The part joins a swinging press arm to its two bearings and turns with the arm through 43 degrees. The datum is the arm's centre line.

- The arm is a steel tube, 50.8 mm wide, with 1.6 mm walls and 12.8 mm cross holes. The joint to it is permanent.
- Two pillow blocks with 10 mm bores stand either side. Their inner rings run from 27.5 to 45 mm, with the balls at 38.5 mm, and grip by set screws.
- The bearings are slid on from the ends after welding and must be removable.
- The arm must not wander sideways between them.
- Springs load each bearing with up to 750 N, square to the axle.
- 2,000 a year.

Sideways location decides the form. A plain 10 mm bar would leave it to the set screws alone, so I turn journals on a thicker bar and let the shoulders meet the bearing rings.

The middle is 12.7 mm bar left at its full size, 55 mm long. It fills the arm's holes and stands out 2.1 mm on each side, which gives the weld a ledge. Each journal is 17.5 mm long, the length of the ring, and 9.98 mm in diameter, so it slips into the bore by hand. Chamfers of 0.6 mm at the ends help it in.

The load acts 11 mm from the shoulder: 750 x 11 / 97.6 = 85 MPa in bending, about a quarter of the yield strength of S355. The journals stay bright, since a coating would take up the 0.02 mm of clearance.

The part in CadQuery (millimetres):

```python
"""Axle."""

import cadquery as cq

INCH = 25.4
PILLOW_Y = 38.5
PILLOW_COLLAR = 11
AXLE_D = INCH / 2
JOURNAL_D = 9.98
JOURNAL_L = 17.5
JOURNAL_CHAMFER = 0.6
AXLE_SHOULDER = PILLOW_Y - PILLOW_COLLAR

result = (
    cq.Workplane("XY")
    .circle(AXLE_D / 2)
    .extrude(AXLE_SHOULDER, both=True)
    .circle(JOURNAL_D / 2)  # slips into the pillow block's 10 mm bore
    .extrude(AXLE_SHOULDER + JOURNAL_L, both=True)
    .faces("<Z or >Z")
    .edges()
    .chamfer(JOURNAL_CHAMFER)
)
```
